Four bars close the ends of a feeder's base frame, two at the bottom and two at the top: 480 a year. One form for all four would suit the shop.

Datum: middle of the bar's length and width. Side bars leave 311.1 mm between them. Each bar fills a 7.94 mm gap between a 3 mm plate and two corner blocks.

- The plate is held by M4 screws at ±98 mm.
- M4 screws at ±139 mm pass through the bar into the blocks. In the top bars their heads must be flush under the plate.
- In the bottom bars, a 3 mm pin at ±151 mm is pressed in and locates each block.
- An end panel is held to the outer face by M4 screws at 0 and ±145.5 mm, at half height.
- One top bar takes an M3 plate screw at 0, 3.5 mm inward of the middle.

Assume that one bar takes the full 111 N deck load. Keep it light; damp wiping nearby.

Flat bar of 15.9 × 7.9 mm in 6061-T6 fills the gap as bought, so the bar is sawn to 310.5 mm and only drilled, countersunk, reamed and tapped. That leaves 0.3 mm to each side bar. Aluminium keeps it light, and the load is small for this section.

All four bars carry every hole, so a bar fits any position and is turned round for the opposite end. The plate threads go right through. The block holes are 4.5 mm, countersunk on the top side for flush heads. The pin holes are reamed to 3 mm H7, as a drilled hole would be too loose for a pressed pin, and have a small lead-in.

The outer panel screws run between block screw and pin, with about 2 mm of metal on each side. The panel threads are 7.6 mm deep. At the middle, the drilled hole then stops about 1 mm short of the M3 hole.

The model, in FreeCAD:

```python
"""End bar."""

import FreeCAD as App
import Part
from FreeCAD import Vector

G18 = 9.728  # ISO 228 G1/8
PITCH = {2.5: 0.45, 3: 0.5, 4: 0.7, 5: 0.8, 6: 1, 8: 2, G18: 0.907, 12: 1, 16: 1.5, 18: 1, 21: 1, 24: 1.5}  # 8 is the trapezoidal Tr8 x 2
CLEAR = {2.5: 2.9, 3: 3.4, 4: 4.5, 5: 5.5, 6: 6.6}
SINK = {3: 6.72, 4: 8.96, 5: 11.2}  # ISO 10642 heads
LEAD_IN = 0.4
DOWEL_D = 3
BASE_W, BASE_L = 346, 404  # width and length of the feeder's base
BAR = 19.05
FRAME_W, FRAME_H = 15.875, 7.938  # bars behind the panels
POST_X = (BASE_W - BAR) / 2
POST_YS = (BAR / 2, BASE_L - BAR / 2)
PLATE_GAP = 0.3
END_BAR_L = 2 * (POST_X - PLATE_GAP) - FRAME_W
END_SCREW_XS = (-145.5, 0, 145.5)
END_SCREW_DEPTH = 7.6
PLATE_SCREW_X = 98
CENTRE_SCREW_YS = (13, 84, 155)
BLOCK_X = 139
BLOCK_DOWEL_X = 151
BACK = Vector(0, 1, 0)


def tap_drill(size):
    return round(size - PITCH[size] + 0.01, 1) if size > 2.5 else round(size - PITCH[size], 2)


def drill_depth(size, depth):
    """Full-size depth of the hole under a thread of that depth."""
    return round(depth + 1.5 * PITCH[size] + 0.1, 1)


def tapped(size, depth, point, direction):
    """What tap and drill take out of a flat-bottomed blind hole."""
    thread = Part.makeCylinder(size / 2, depth, point, direction)
    drill = Part.makeCylinder(tap_drill(size) / 2, drill_depth(size, depth), point, direction)
    return thread.fuse(drill)


def through(r, x, y=0):
    """A hole down through the bar."""
    return Part.makeCylinder(r, FRAME_H + 2, Vector(x, y, -1))


def countersunk(r, sink_r, x):
    """A through hole with a 90 degree countersink in the top face."""
    depth = sink_r - r
    sink = Part.makeCone(r, sink_r, depth, Vector(x, 0, FRAME_H - depth))
    return Part.makeCylinder(r, FRAME_H + 1, Vector(x, 0, -1)).fuse(sink)


bar = Part.makeBox(END_BAR_L, FRAME_W, FRAME_H, Vector(-END_BAR_L / 2, -FRAME_W / 2, 0))

holes = []
for s in (-1, 1):
    holes.append(through(4 / 2, s * PLATE_SCREW_X))
    holes.append(countersunk(CLEAR[4] / 2, SINK[4] / 2, s * BLOCK_X))
    holes.append(countersunk(DOWEL_D / 2, DOWEL_D / 2 + LEAD_IN, s * BLOCK_DOWEL_X))
holes.append(through(3 / 2, 0, CENTRE_SCREW_YS[0] - POST_YS[0]))
for x in END_SCREW_XS:
    holes.append(tapped(4, END_SCREW_DEPTH, Vector(x, -FRAME_W / 2, FRAME_H / 2), BACK))

for hole in holes:
    bar = bar.cut(hole)

result = bar.removeSplitter()
Part.show(result)
```
